A hand shaft for turning a converter when power fails needs a bearing on a small stand. The shaft is 29.94 mm in diameter. It is held endways between a 42 mm collar at the front and a sprocket's hub at the back, whose faces are 75.5 mm apart. The stand's top is 210 x 100 mm, with M12 threads 72 mm either side of centre, and lies 52 mm below the axis under a 2 mm shim. The chain pulls down with 0.83 kN, 36 mm behind the bearing, and the crank takes 150 N at its handle, about 90 mm in front of the bearing. The chain stays on when the motor tilts the converter, and then turns the shaft at up to 730 rpm with no load but the weight of shaft, sprocket and chain, under 50 N. A cap with a plug 59.7 mm in diameter and 24 mm long covers the collar. It must be clamped in place by an M8 wing screw, and an M12 x 1 sensor must detect it. Yearly quantity: six.

Under the crank the shaft turns slowly and seldom. The motor spins it at up to π × 0.03 × 730 / 60 = 1.1 m/s, but only while the converter tilts, and with no more than 50 / (30 × 75) = 0.02 MPa on average. So greased steel in cast iron will do without a bush. Six a year don't repay a pattern, so I mill the piece from a block of cast iron.

It is 100 mm long, with a 30 mm bore. A socket at the front, 60 mm across and 25 mm deep, takes the cap's plug. Its floor is the thrust face for the collar, and the 75 mm of bore behind it leaves 0.5 mm of end play. The chain's pull gives 830 / (30 × 75) = 0.4 MPa on average. But it acts 36 + 75 / 2 = 73.5 mm behind the bore's middle, and the crank's 150 N acts 90 + 25 + 75 / 2 = 152.5 mm in front of it. When the crank is pushed up, both tip the shaft the same way, with 830 × 73.5 + 150 × 152.5 = 84,000 Nmm. So the back edge gets about (830 - 150) / (30 × 75) + 6 × 84,000 / (30 × 75²) = 3.3 MPa, which greased cast iron bears at the crank's pace.

The eye has a 45 mm radius, which leaves 15 mm of wall round the socket for the sensor's and wing screw's threads. Both sit halfway along the plug. A grease nipple feeds the bore further back. The foot is 190 mm wide and 20 mm thick, 50 mm below the axis, with two 13.5 mm holes.

The model, in CadQuery:

```python
"""Hand bearing."""

import math

import cadquery as cq

NIPPLE_CORE = 9
HAND_D = 30
STAND_W = 100
EYE_R = 45
EYE_H = 50
EYE_FOOT = 190
EYE_FOOT_T = 20
EYE_BOLT = 72
SOCKET_D = 60
SOCKET_L = 25
SENSOR_ANGLE, THUMB_ANGLE, NIPPLE_ANGLE = 180, 120, 135


def radial(angle, r, z):
    """A workplane at that radius whose Z points away from the Z axis."""
    x, y = math.cos(math.radians(angle)), math.sin(math.radians(angle))
    return cq.Workplane(cq.Plane(origin=(r * x, r * y, z), xDir=(0, 0, 1), normal=(x, y, 0)))


SENSOR, THUMB = (radial(a, EYE_R, (SOCKET_L - STAND_W) / 2) for a in (SENSOR_ANGLE, THUMB_ANGLE))
EYE_NIPPLE = radial(NIPPLE_ANGLE, EYE_R, SOCKET_L)

foot_top = EYE_FOOT_T - EYE_H

bearing = (
    cq.Workplane("XY")
    .moveTo(-EYE_FOOT / 2, -EYE_H)
    .lineTo(EYE_FOOT / 2, -EYE_H)
    .lineTo(EYE_FOOT / 2, foot_top)
    .lineTo(EYE_R, foot_top)
    .lineTo(EYE_R, 0)
    .threePointArc((0, EYE_R), (-EYE_R, 0))
    .lineTo(-EYE_R, foot_top)
    .lineTo(-EYE_FOOT / 2, foot_top)
    .close()
    .extrude(STAND_W / 2, both=True)
    # inner corners between eye and foot
    .edges(cq.selectors.BoxSelector((-EYE_R - 1, foot_top - 1, -1), (EYE_R + 1, foot_top + 1, 1)))
    .fillet(12)
    .faces("<Z")
    .workplane(origin=(0, 0, 0))
    .cboreHole(HAND_D, SOCKET_D, SOCKET_L)
    .faces("<Y")
    .workplane(origin=(0, 0, 0))
    .pushPoints([(-EYE_BOLT, 0), (EYE_BOLT, 0)])
    .hole(13.5, EYE_H)
)

for at, d, depth in ((SENSOR, 12, 20), (THUMB, 8, 20), (EYE_NIPPLE, 10, 14), (EYE_NIPPLE, NIPPLE_CORE, EYE_R)):
    bearing = bearing.cut(at.circle(d / 2).extrude(-depth, combine=False))

result = bearing
```
